A reformer stows its exercise pole under one side rail, and two of these carry it. The pole is 30 mm thick, 1.2 m long and weighs 1.5 kg, so each holder bears about 7 N.

Take the rail's underside as height zero and its outer face as the side datum. The rail's lower flange is 5 mm thick and 60 mm wide. M5 x 10 button screws come down through it, on a line 20 mm in from the outer face, because wheels run on the flange from 33 mm inward. Nobody can get a nut on below. The pole must go in from the outer side, lie wholly inside the rail's outer face and not roll out when the machine is moved. Keep everything within 70 mm below the rail. Studio air, bare hands. We need 3,000 a year.

With 7 N to carry, strength decides nothing; the thread does. Plate of 4.76 mm gives an M5 screw nearly six turns, so the holes are tapped in the hook itself and no nut is needed. Two screws 20 mm apart keep it from turning.

The hook is one strip of S235, 38 mm wide, laser cut, bent three times, tapped, tumbled and powder coated. The tapped holes are plugged for the coating, as powder on the threads would jam the screws. It goes inward under the flange, drops 60 mm and returns outward as a J. The upright's inner face is 43 mm in from the rail's outer face, so a 30 mm pole against it ends 13 mm inside the rail.

The lip turns up at about 37 degrees, which keeps the pole in. Between lip and top flange about 37 mm stay open, enough for the pole to pass. The lower bends have a 14 mm inner radius, just under the pole's 15 mm, so it rests on both floor and upright. The lip's corners are rounded to 12 mm for hands.

CAD program (FreeCAD, mm):

```python
"""Pole hook. Origin: under the rail, between its screws; +y is outward."""

import FreeCAD as App
import Part
from FreeCAD import Vector

T5 = 4.76
FLANGE_SCREW_Y = 270  # outside the wheels' path
HOOK_W = 38
HOOK_Y = 247
HOOK_DROP = 60
HOOK_PITCH = 20

leg = HOOK_Y - FLANGE_SCREW_Y - T5

# The section with sharp bends; the lip rises 15 over 20, a 3-4-5 slope
section = [
    (12, 0),
    (leg, 0),
    (leg, -HOOK_DROP),
    (leg + 31, -HOOK_DROP),
    (leg + 51, 15 - HOOK_DROP),
    (leg + 51 - 0.6 * T5, 15 - HOOK_DROP + 0.8 * T5),
    (leg + 31 - T5 / 3, T5 - HOOK_DROP),
    (leg + T5, T5 - HOOK_DROP),
    (leg + T5, -T5),
    (12, -T5),
]
points = [Vector(-HOOK_W / 2, y, z) for y, z in section]
profile = Part.Face(Part.makePolygon(points + points[:1]))
hook = profile.extrude(Vector(HOOK_W, 0, 0))


def fillet_at(shape, radius, middles):
    """Fillet the edges that have their middles at the given points."""
    edges = [
        e
        for e in shape.Edges
        if any(e.CenterOfMass.distanceToPoint(m) < 0.001 for m in middles)
    ]
    return shape.makeFillet(radius, edges)


# Bends: inner radii first, then the outer ones
corners = [Vector(0, y, z) for y, z in section]
hook = fillet_at(hook, T5, [corners[8]])
hook = fillet_at(hook, 14, [corners[6], corners[7]])
hook = fillet_at(hook, T5 + T5, [corners[1]])
hook = fillet_at(hook, 14 + T5, [corners[2], corners[3]])

# Rounded corners of the tip
tip = (corners[4] + corners[5]) * 0.5
side = Vector(HOOK_W / 2, 0, 0)
hook = fillet_at(hook, 12, [tip - side, tip + side])

# Screw holes in the flange
holes = [
    Part.makeCylinder(2.5, T5, Vector(x, 0, -T5))
    for x in (-HOOK_PITCH / 2, HOOK_PITCH / 2)
]

result = hook.cut(holes)
Part.show(result)
```
